- Closes the gap between a drone's wing and the boom beneath it, and shelters the cables that cross.
- Datum: wing chord plane above the boom's axis; y aft, z up.
- Wing: leading edge y = -105, trailing edge y = 240, 12% thick, 2% camber. Its underside reaches z = -16 at the deepest.
- Boom: straight along y, axis at z = -44, 48 mm wide, rounded top at z = -23.
- Two 12 mm posts pass from boom to wing at y = -71 and 112. They locate the boom and bolt it on; its lift, up to 204 N, may press on this part.
- Cable openings in wing and boom, 22 mm wide and 44 mm long, at y = -12 and 76, must stay clear.
- Airflow along y at 22 m/s; rain, -15 to 40 °C.
- 100 a year for this side.

The gap is 7 mm high under the thickest part of the wing and about 22 mm near the trailing edge, between two curved surfaces. Sintered PA12 copies both without a tool.

Even if all 204 N pressed on it, a hollow wall 2.5 mm thick would see less than 0.2 MPa. In plan it is a long slot with round ends, nearly 330 mm long, about 46 to 54 mm wide at the wing and narrower at the boom, so air slides past and the wide edge steadies the boom against rolling.

The top is cut to the wing's underside with 0.1 mm to spare, and the bottom to the boom with 0.1 mm for glue.

Each post passes a 20 mm boss with a 12.3 mm hole, tied to both walls by a 3 mm cross rib. The rear boss begins 4 mm behind the rear cable opening, so the space between the posts stays free for the wires.

CAD program (CadQuery, mm):

```python
"""Port boom saddle. Fairs the boom into the wing's underside; the cables pass through it.
x is measured from the drone's middle, so the boom's axis lies at x = 550; y and z are the brief's."""

import math
import cadquery as cq

UPPER, LOWER = 1, -1
BOND = 0.1  # glue line
DRAFT = 1.5
ROOT_X = 120
SEAM_X = 583
PLANFORM = [(ROOT_X, -162, 229), (SEAM_X, -101, 241)]  # x, leading edge, trailing edge
WING_THICK, WING_CAMBER = 0.12, 0.02
TRAILING = 0.7  # half thickness of a trailing edge
BOOM_BOLTS = (-71, 112)
BOOM_X = 550
BOOM_Z = -44
BOOM_HALF, BOOM_CROWN, BOOM_POWER = 24, 21, 3  # upper half section of the straight length
BOOM_STRAIGHT = (-370, 390)
POST_D = 12
SADDLE_Y, SADDLE_LENGTH = 68, 330


def arch(turn, wide, high, n):
    """A point of a half section over its parting, turn 0 to pi; it leans in by the draft."""
    c, s = math.cos(turn), math.sin(turn)
    r = (abs(c) ** n + abs(s) ** n) ** (-1 / n)
    return (wide - math.tan(math.radians(DRAFT)) * high * r * s) * r * c, high * r * s


def foil_point(le, te, face, root, wall=0.0):
    """(y, z) on the upper (face 1) or lower side of a four-digit section, at the square root of its chord's share."""

    def outside(q):
        s = q * q
        half = 5 * WING_THICK * (te - le) * (0.2969 * q - 0.126 * s - 0.3516 * s ** 2 + 0.2843 * s ** 3 - 0.1036 * s ** 4) + TRAILING * s
        return cq.Vector(le + (te - le) * s, 4 * WING_CAMBER * (te - le) * s * (1 - s) * (1 - s / 2) + face * half)

    way = (outside(root + 1e-6) - outside(root)).normalized()
    spot = outside(root) + cq.Vector(way.y, -way.x) * (wall * face)
    return spot.x, spot.y


def foil_side(x, le, te, face, wall=0.0):
    points = [cq.Vector(x, le + wall, 0)]
    points += [cq.Vector(x, *foil_point(le, te, face, k / 14, wall)) for k in range(1, 15)]
    return cq.Edge.makeSpline(points, parameters=list(range(15)))


def foil_wire(x, le, te, wall=0.0):
    """The section at x, wall inside the skin."""
    upper, lower = (foil_side(x, le, te, face, wall) for face in (UPPER, LOWER))
    return cq.Wire.assembleEdges([upper, cq.Edge.makeLine(upper.endPoint(), lower.endPoint()), lower])


def saddle_body(wall):
    """The saddle's tapering slot, wall inside its outer surface."""
    return (
        cq.Workplane("XY", origin=(BOOM_X, SADDLE_Y, -34))
        .slot2D(SADDLE_LENGTH - 10 - 2 * wall, 35 - 2 * wall, 90)
        .workplane(offset=36)
        .slot2D(SADDLE_LENGTH - 2 * wall, 56 - 2 * wall, 90)
        .loft()
    )


bolts = [(BOOM_X, y) for y in BOOM_BOLTS]

# Bolt posts, each with a web across the saddle
posts = cq.Workplane("XY").workplane(offset=-34).pushPoints(bolts).circle((POST_D + 8) / 2).extrude(36)
webs = cq.Workplane("XY").workplane(offset=-25).pushPoints(bolts).rect(39, 3).extrude(27)
holes = cq.Workplane("XY").workplane(offset=-40).pushPoints(bolts).circle((POST_D + 0.3) / 2).extrude(50)

# The wing, and the space above its underside
wing = cq.Workplane(obj=cq.Solid.makeLoft([foil_wire(*row, -BOND) for row in PLANFORM], True))
above = cq.Workplane("XY", origin=(500, -100, -0.5)).box(100, 340, 20.5, centered=False)

# The boom's straight length
boom = (
    cq.Workplane("XZ", origin=(BOOM_X, BOOM_STRAIGHT[1], BOOM_Z + BOND))
    .spline(
        [arch(math.pi * k / 20, BOOM_HALF, BOOM_CROWN, BOOM_POWER) for k in range(21)],
        parameters=list(range(21)),
    )
    .close()
    .extrude(BOOM_STRAIGHT[1] - BOOM_STRAIGHT[0])
)

result = (
    saddle_body(0)
    .cut(saddle_body(2.5))
    .union(posts)
    .union(webs)
    .cut(holes)
    .cut(above)
    .cut(wing)
    .cut(boom)
)
```
